- Keeps the two side plates of an orchard robot's front frame apart where the suspension loads them. Three per robot, 75 a year, all alike.
- The side plates are 3 mm steel, with inner faces 194 mm apart.
- Heights are from the ground. Each side has two damper lugs, 36 mm high and centred at 408 mm, with 20 mm between them. One strut stands behind the rear lugs. Two stand behind the lower wishbone brackets, 30 mm high and centred at 150 mm.
- The dampers push inward with up to 0.45 kN from each side, and at the same time up with 0.7 kN, 32 mm outside the plates.
- The lower wishbones push or pull with up to 2.7 kN from each side, shared by two struts.
- Screw heads of the steering turn above the lower pair, from 195 mm up.
- Splash and mud from below.

The part has to carry load straight across, from one side plate to the other, and at the dampers a bending moment too. A flat bar on edge does that. I laser-cut it from 4 mm S235, 194 × 35 mm, and weld its ends to the side plates.

The 35 mm height is set by what stands outside the plates. It covers the 30 mm wishbone brackets and all but a millimetre of the 36 mm damper lugs, so over that height the load doesn't have to bend the thin plate on its way in. Along the robot it does, in two places. The wishbone brackets' ears stand 13 mm outside their struts, middle to middle, but there the bracket's own 4 mm back lies on the plate: alone it would see 1,350 × 13 / 80 = 219 MPa, and the plate helps it. The front damper lugs, 18 mm ahead of their strut, reach it through the plate alone. Taken on a strip of plate no higher than a lug, their half of the load makes 75 MPa in bending and about 105 MPa in twist, together some 200 MPa of the steel's 235. Centred at 150 mm, the lower struts end at 167.5, well under the turning screws.

A lower strut carries half of 2.7 kN: 1,350 / (35 × 4) = 10 MPa. The upper one is the worst. The dampers' upward push, 700 N × 32 mm, bends it on edge, where it has 817 mm³: 22,400 / 817 + 450 / 140 = 31 MPa. Their inward push comes 10 mm ahead of the strut's middle and bends it the flat way too, where it has 93 mm³: 450 × 10 / 93 = 48 MPa more, if the plate takes none of it. That makes 79 MPa at most, still far below 235. In compression the flat way is the weak one. With 187 mm⁴ over 194 mm, and the ends taken as hinged, it buckles at about 10 kN, seven times a lower strut's load. A tube would gain nothing, and one shape serves all three places.

CAD program (build123d, mm):

```python
"""Cross strut. Between the front sides, where the dampers and the lower wishbones press on them.
Drawn with x across the robot and y up, from the middle of the strut's length and height; z is its thickness."""

from build123d import *

PLATE_T = 3
FRONT_HALF = 100
STRUT_H = 35
BRACKET_T = 4


def block(x, y, z, mode=Mode.ADD):
    with Locations((sum(x) / 2, sum(y) / 2, sum(z) / 2)):
        Box(abs(x[1] - x[0]), abs(y[1] - y[0]), abs(z[1] - z[0]), mode=mode)


with BuildPart() as strut:
    block((PLATE_T - FRONT_HALF, FRONT_HALF - PLATE_T), (-STRUT_H / 2, STRUT_H / 2), (0, BRACKET_T))

result = strut.part
```
